- The turning part of a friction motor: a vibrating bronze block drives it, and it drives a pinion.
- Datum: the block's front face; z runs backward through it.
- Block: 2.0 long, bore 1.4, with a 45° seat 0.05 deep at each end. Only the seats may touch. The rotor runs in the front one.
- Pinion: z −2.05 to −0.15, bore 0.3, with a flat 0.10 from the axis over the first 1.0.
- In the rear seat runs a separate cone, z 1.75 to 2.25, bore 0.6 with a flat 0.2 from the axis. It slides on the rotor and turns it.
- A 50 mN spring follows, up to an end ring at z 2.85 to 3.2, bore 0.5.
- Pinion and end ring are glued to the rotor with epoxy.
- Room ends at z 4.2.
- 26 µNm, up to 4,500 rpm. Twenty a year.

Every diameter here must run true to one cone, so the rotor is one turned piece of stainless steel, and cone and drum are ground last.

A collar 1.6 across has a 45° back that sits in the front seat. Behind it the drum is 1.37, which leaves 0.015 a side in the bore, so the cone alone touches. The drum ends at 1.4, short of the second cone.

The nose is 0.28, with a flat 0.09 from the axis for the pinion. Counted as a 0.23 round beside the flat, it bears 11 MPa at 26 µNm.

The tail is 0.57, a sliding fit in the rear cone. Its flat, 0.185 from the axis, carries that cone's share of the torque, so the spring only has to press. At 2.85 the tail steps down to 0.48. The end ring is glued on against that step, which sets the spring's length. The spring pushes the ring away from the step, so the epoxy round the tail holds the 50 mN, at about 0.12 MPa.

The model, in build123d:

```python
"""Rotor."""

from build123d import *

BLOCK_END = 6.8  # of the block on the robot's body that carries the motor, not of the bronze one; places in _X are measured along that body
LEAD_IN = 0.1  # left round between the drum and the tail's flat
SHAFT_CHAMFER = 0.05
GEARBOX_LENGTH = 7
FLANGE_SOCKET = 0.6  # depth of the gearbox's seat in the motor's flange
FLANGE_FLOOR = 0.9
PAD_THICK = 0.1
STATOR, STATOR_BORE = 2, 1.4
STATOR_SEAT = 0.05  # a lapped 45 degree seat at each end of the bore; a cone runs in each, and both drive and centre the rotor
UNIT_LENGTH = 11.2  # gearbox, flange and motor together
RUNNING_PLAY, GLUE_PLAY = 0.03, 0.02
NOSE_D, NOSE_LENGTH = 0.3, 1.9
NOSE_FLAT, NOSE_FLAT_LENGTH = 0.05, 1  # drives the pinion
COLLAR_D, COLLAR_THICK = 1.6, 0.15  # its back is a 45 degree cone
DRUM_LENGTH = 1.4
CONTACT_TIP_D = 1
CONTACT_BORE = 0.6
CONTACT_THICK = 0.5
TAIL_FLAT = 0.1  # keys the contact piece to the rotor, and lets it slide
SPRING_FITTED = 0.6
END_RING_BORE = 0.5
SEAT_R = STATOR_BORE / 2 + STATOR_SEAT
CONTACT_ENTERS = SEAT_R - CONTACT_TIP_D / 2
TIP_X = BLOCK_END + FLANGE_SOCKET - GEARBOX_LENGTH
STATOR_X = BLOCK_END + FLANGE_FLOOR + PAD_THICK
PINION_X = STATOR_X - COLLAR_THICK - NOSE_LENGTH
CONTACT_X = STATOR_X + STATOR - CONTACT_ENTERS
SPRING_X = CONTACT_X + CONTACT_THICK
END_RING_X = SPRING_X + SPRING_FITTED
TAIL_X = TIP_X + UNIT_LENGTH
ROTOR_CONE = [(r, SEAT_R - r) for r in (COLLAR_D / 2, (STATOR_BORE - RUNNING_PLAY) / 2)]
ROTOR_STEPS = [
    (NOSE_D - GLUE_PLAY, PINION_X - STATOR_X, -COLLAR_THICK),
    (COLLAR_D, -COLLAR_THICK, ROTOR_CONE[0][1]),
    (STATOR_BORE - RUNNING_PLAY, ROTOR_CONE[1][1], DRUM_LENGTH),
    (CONTACT_BORE - RUNNING_PLAY, DRUM_LENGTH, END_RING_X - STATOR_X),
    (END_RING_BORE - GLUE_PLAY, END_RING_X - STATOR_X, TAIL_X - STATOR_X),
]
ROTOR_FLATS = [
    ((NOSE_D - GLUE_PLAY) / 2 - NOSE_FLAT, PINION_X - STATOR_X, PINION_X - STATOR_X + NOSE_FLAT_LENGTH),
    ((CONTACT_BORE - RUNNING_PLAY) / 2 - TAIL_FLAT, DRUM_LENGTH + LEAD_IN, TAIL_X - STATOR_X),
]

with BuildPart() as rotor:
    with BuildSketch(Plane.XZ):
        outside = [(d / 2, z) for d, start, end in ROTOR_STEPS for z in (start, end)]
        Polygon((0, outside[0][1]), *outside, (0, outside[-1][1]), align=None)
    revolve(axis=Axis.Z)
    ends = rotor.edges().filter_by(GeomType.CIRCLE).group_by(Axis.Z)
    chamfer(ends[0] + ends[-1], SHAFT_CHAMFER)
    for height, start, end in ROTOR_FLATS:
        with Locations((height, 0, start)):
            Box(CONTACT_BORE, CONTACT_BORE, end - start, align=(Align.MIN, Align.CENTER, Align.MIN), mode=Mode.SUBTRACT)

result = rotor.part
```
